This part covers the gearbox of a valve drive against drips and carries a motor unit with mains electronics on its flat top. From the output shaft's axis (x along the pipe) and the drive's foot, it lies on a steel plate whose top is at 52 mm, over an aluminium tray 178 by 113 mm with a front nose of 44 mm radius; 3.5 mm screws come up through the tray's floor, at 31.5 mm, under 8 mm holes in the plate at (-67, ±47.5) and (-119, ±47). The plate's own screws have 7.6 mm heads, which stand 2.2 mm above it at (24.5, ±38) and (-123, ±14). A ring's arm sweeps a radius of 40 mm at 55 mm height, end stops on the plate at 28 to 40 mm must be reached from above, and a 32 mm motor with its leads at (-67.9, 8.3), a 6 mm rod at (-92.9, 20.2) and M2.5 screws at (-55, ±24) and (-117, ±24) pass through; 10,000 a year.

Between the plate at 52 mm and the arm at 55 mm there is room for a roof of 2.5 mm, which leaves 0.5 mm of air. The cover is moulded in PC-ABS, which insulates, and in a V0 grade, because mains electronics stand on it.

Its side walls, about 2.2 mm thick, hang at least 20 mm below the joint of plate and tray, so drips run past it there. Four 7.6 mm bosses go down through the plate and take the screws from below, so their holes do not open upwards.

A large window bares the end stops, so that they can be set with the cover on. The motor has a 33 mm opening with a notch for its leads, and the rod a 7.5 mm hole; the motor unit covers both. The openings for the tray's nose and one end stop cut right through the front, so a band 2.5 mm thick runs round the nose below and ties both sides.

The model, in FreeCAD:

```python
"""Gear cover."""

import math

import FreeCAD as App
import Part
from FreeCAD import Vector

FRONT_X, STEP_X, REAR_X, FRONT_Y, REAR_Y = 37.7, -75.5, -142, 61.7, 59.5
REAR_CORNERS = ((-126.5, REAR_Y), (-140, 35), (REAR_X, 27))
FRONT_Z, REAR_Z, COLUMN_Z, CASE_TOP, WALL = 24, 29, 35.5, 54.5, 2.5
PLATE_Z, PLATE_T, NOSE_R = 49.5, 2.5, 43.5
PLATE_TOP = PLATE_Z + PLATE_T
ROD_D = 6
MOTOR_D = 32
LEAD_WAY = -100
MODULES = (0.5, 0.5, 0.6, 0.8, 1, 1.5)
WHEELS = (42, 51, 54, 51, 54, 66)
PINION = 12
BEARINGS = (-46, -8, 61, 121, 195, 190)  # direction from each wheel to its pinion


def polar(r, angle, origin=(0, 0)):
    return origin[0] + r * math.cos(math.radians(angle)), origin[1] + r * math.sin(math.radians(angle))


def both(*points):
    """The points, then their mirror images about x, in order round an outline."""
    return [*points, *[(x, -y) for x, y in reversed(points)]]


AT = {6: (0, 0)}  # axis of each gear: 0 is the motor, 6 the sector
for n in range(5, -1, -1):
    AT[n] = polar(MODULES[n] * (WHEELS[n] + PINION) / 2, BEARINGS[n], AT[n + 1])
PLATE_SCREWS = both((24.5, 38), (-123, 14))
CASE_SCREWS = both((-67, 47.5), (-119, 47))
UNIT_SCREWS = both((-55, 24), (-117, 24))
COLUMNS = both((38.3, 47.5), (0.5, 62.3), (-40.5, 62.3), (-51.3, 62.3))


def corners(points):
    """Each corner of an anticlockwise polygon, with the directions of the sides before and after it."""
    ring = [Vector(x, y, 0) for x, y in points]
    return [
        (at, (at - before).normalize(), (after - at).normalize())
        for before, at, after in zip(ring[-1:] + ring[:-1], ring, ring[1:] + ring[:1])
    ]


def inset(points, amount):
    """The points of an anticlockwise polygon with its sides moved in by amount."""
    moved = [at + Vector(0, 0, 1).cross(u + v) * (amount / (1 + u.dot(v))) for at, u, v in corners(points)]
    return [(p.x, p.y) for p in moved]


def outline(points, z, radius=0, lean=0):
    """An anticlockwise polygon with rounded corners at height z, drawn in by lean about the same corner centres."""
    points = inset(points, lean)
    if not radius:
        return Part.makePolygon([Vector(x, y, z) for x, y in points + points[:1]])
    arcs = []
    for at, u, v in corners(points):
        at = at + Vector(0, 0, z)
        r = radius - math.copysign(lean, u.cross(v).z)  # inner corners grow
        half = u.getAngle(v) / 2
        reach = r * math.tan(half)
        middle = at + (v - u).normalize() * (r / math.cos(half) - r)
        arcs.append((at - u * reach, middle, at + v * reach))
    edges = []
    for arc, following in zip(arcs, arcs[1:] + arcs[:1]):
        edges += [Part.Arc(*arc).toShape(), Part.makeLine(arc[2], following[0])]
    return Part.Wire(edges)


def rect(x0, x1, y0, y1):
    y0, y1 = sorted((y0, y1))
    return [(x0, y0), (x1, y0), (x1, y1), (x0, y1)]


def drafted(points, z0, z1, angle=0, radius=0):
    """The outline extruded from z0 to z1; its sides lean in by angle on the way."""
    lean = abs(z1 - z0) * math.tan(math.radians(angle))
    return Part.makeLoft([outline(points, z0, radius), outline(points, z1, radius, lean)], True, True)


def drafted_circle(d, at, z0, z1, angle):
    height = abs(z1 - z0)
    top_r = d / 2 - height * math.tan(math.radians(angle))
    return Part.makeCone(d / 2, top_r, height, Vector(at[0], at[1], z0), Vector(0, 0, z1 - z0))


def rear_notch():
    """The slot for an anti-rotation bracket, with a lip at its foot."""
    side = [(3.8, REAR_Z - 1), (3.8, REAR_Z + 1.5), (5, REAR_Z + 1.5), (5, PLATE_TOP - 1)]
    notch = drafted(side + [(-y, z) for y, z in reversed(side)], REAR_X - 1, REAR_X + 5, 0.6)
    notch.Placement = App.Placement(Vector(0, 0, 0), App.Rotation(Vector(1, 1, 1), 120))  # x to y, y to z, z to x
    return notch


def nose_band(d, z0, z1):
    """The part of a drafted disc in front of x = 30."""
    return drafted_circle(d, (0, 0), z0, z1, 0.6).common(drafted(rect(30, 50, -40, 40), z0, z1, 0.6))


def nose_opening():
    middle = drafted(rect(30, FRONT_X + 0.6, -25.3, 25.3), FRONT_Z, PLATE_TOP, 0.6)
    return nose_band(2 * NOSE_R + 2.6, FRONT_Z, PLATE_TOP).fuse(middle).removeSplitter()


def case_room(amount):
    side = [(FRONT_X, FRONT_Y), (STEP_X, FRONT_Y), (STEP_X, REAR_Y), *REAR_CORNERS, (REAR_X, 5), (REAR_X + 5, 5)]
    return inset(both(*side), amount)


def window():
    return both((32, 43), (18, 44.5), (14, 50.5), (-33, 50.5), (-42.5, 23.5))


def motor_opening():  # its notch passes the motor's leads
    opening = Part.makeCylinder((MOTOR_D + 1) / 2, CASE_TOP - PLATE_TOP, Vector(0, 0, PLATE_TOP))
    notch = drafted(rect(0, MOTOR_D / 2 + 5, -5.5, 5.5), PLATE_TOP, CASE_TOP, radius=1.5)
    opening = opening.fuse(notch).removeSplitter()
    opening.Placement = App.Placement(Vector(AT[0][0], AT[0][1], 0), App.Rotation(Vector(0, 0, 1), LEAD_WAY))
    return opening


pad = CASE_TOP + 1.5
front = rect(STEP_X, FRONT_X, -FRONT_Y, FRONT_Y)
rear = both((0, REAR_Y), *REAR_CORNERS)
brow = drafted(rear, COLUMN_Z, CASE_TOP, 0.6, 3)
brow = brow.makeFillet(2, [e for e in brow.Edges if e.CenterOfMass.z > CASE_TOP - 0.01])
cover = drafted(front, COLUMN_Z, FRONT_Z, 0.6, 0.8)
cover = cover.multiFuse([drafted(front, COLUMN_Z, CASE_TOP, 0.6, 0.8), drafted(rear, COLUMN_Z, REAR_Z, 0.6, 3)]).removeSplitter()
cover = cover.fuse(brow).removeSplitter()
cover = cover.cut(rear_notch())
cover = cover.fuse(nose_band(2 * NOSE_R + 7.6, COLUMN_Z, FRONT_Z)).removeSplitter()  # a band round the nose ties both sides
cover = cover.multiFuse([drafted_circle(9.8, at, COLUMN_Z, pad, 0.6) for at in COLUMNS if at[0] > 0]).removeSplitter()  # take accessories
for side in (1, -1):
    cover = cover.fuse(drafted(rect(-56.2, -36, side * 56, side * 67.2), COLUMN_Z, pad, 0.6, 4.4)).removeSplitter()
    cover = cover.cut(drafted(rect(-47.6, -44.2, side * 61.8, side * 65), COLUMN_Z, pad - 2.5, 0.6, 1))
for x0, x1, y0, y1 in ((-55.9, -36.3, 51.5, 61.3), (-4, 5, 50.6, 61.3), (29, 37.3, 43.1, 52)):
    cover = cover.multiFuse([drafted(rect(x0, x1, side * y0, side * y1), CASE_TOP, pad, 2) for side in (1, -1)]).removeSplitter()
cover = cover.cut(drafted(case_room(2.2), FRONT_Z, PLATE_TOP, 0.6, 0.8))
for at in COLUMNS:
    cover = cover.cut(drafted_circle(3.6, at, pad, COLUMN_Z + 2.5, 0.6))
cover = cover.cut(drafted(window(), pad + 1, PLATE_TOP, 1, 1))
cover = cover.cut(nose_opening())  # for the plate's nose
cover = cover.cut(drafted(rect(28, 45, -3.5, 21), pad, PLATE_Z, 1))  # for the open stop
for y0, y1 in ((-39, -5.5), (23, 39)):
    cover = cover.cut(drafted(rect(34, 35.6, y0, y1), CASE_TOP, CASE_TOP - 1, 2))
for side in (1, -1):
    corner = [(34.5, side * 54), (34.5, side * 58.5), (30, side * 58.5)][::side]
    cover = cover.cut(drafted(corner, CASE_TOP, CASE_TOP - 1.2, 2, 0.5))
    cover = cover.cut(drafted_circle(10, (-121, side * 51), CASE_TOP, CASE_TOP - 0.4, 10))
for at in CASE_SCREWS:
    cover = cover.fuse(drafted_circle(7.6, at, PLATE_TOP, REAR_Z + WALL, 0.6)).removeSplitter()
    cover = cover.cut(drafted_circle(3, at, REAR_Z + WALL, PLATE_TOP - 1, 0.5))
cover = cover.cut(motor_opening())
for d, places in ((ROD_D + 1.5, [AT[2]]), (2.9, UNIT_SCREWS), (9, PLATE_SCREWS[1:3])):
    for x, y in places:
        cover = cover.cut(Part.makeCylinder(d / 2, pad - FRONT_Z + 2, Vector(x, y, FRONT_Z - 1)))

result = cover.removeSplitter()
Part.show(result)
```
